The air cylinders that raise a rover's roof need a soft stop at both ends of their stroke, so that the piston never strikes metal.

- Seat: a round recess in each end cap, 21.6 mm across and 1.6 mm deep. The upper cap's recess opens downward. Its floor is open in the middle, 17.5 mm across.
- Through the middle pass a 16 mm rod at one end, and at the other a nut 15 mm across its corners. Neither may rub.
- The piston is 21.8 mm across, and a 0.3 mm chamfer leaves its flat face 21.2 across.
- Push at the end of the stroke: 136 N, held for as long as the roof stays up. Speed 40 mm/s.
- Air with traces of oil and water, 0 to 40 °C.
- Eight a rover, 400 a year, with no tooling money.

A flat ring does this job, and a ring can be cut from sheet without a tool. I laser-cut it from 2 mm NBR, which stands oil.

It is 21.5 across, 0.1 under its recess, and its 17.5 bore matches the opening in the floor. That leaves 0.75 mm around the rod and more around the nut. So loose a ring would drop out of the upper cap, so I glue each one to the floor of its recess.

In a recess 1.6 deep, a 2 mm ring stands 0.4 proud, and the piston meets that first. The piston's flat face covers 112 mm² of the ring, so 136 N presses with 1.2 MPa. With a stiffness of about 8 MPa for a ring of this shape, it gives some 0.30 mm, an estimate to be tested. The piston then still stays off the metal. At 40 mm/s there is little energy to absorb, so a thicker cushion would only cost length.

The part in build123d (millimetres):

```python
"""End cushion."""

from build123d import *

CUSHION_T = 2
CUSHION_D = 21.5
CUSHION_BORE = 17.5
CUT = Mode.SUBTRACT


def pegs(d, points, z0, z1, mode=Mode.ADD):
    with Locations(*[(x, y, (z0 + z1) / 2) for x, y in points]):
        Cylinder(d / 2, abs(z1 - z0), mode=mode)


def holes(d, points, z0, z1):
    pegs(d, points, z0, z1, CUT)


CENTRE = [(0, 0)]
bore = CUSHION_BORE
d = CUSHION_D
height = CUSHION_T

with BuildPart() as piece:
    pegs(d, CENTRE, 0, height)
    holes(bore, CENTRE, 0, height)

result = piece.part
```
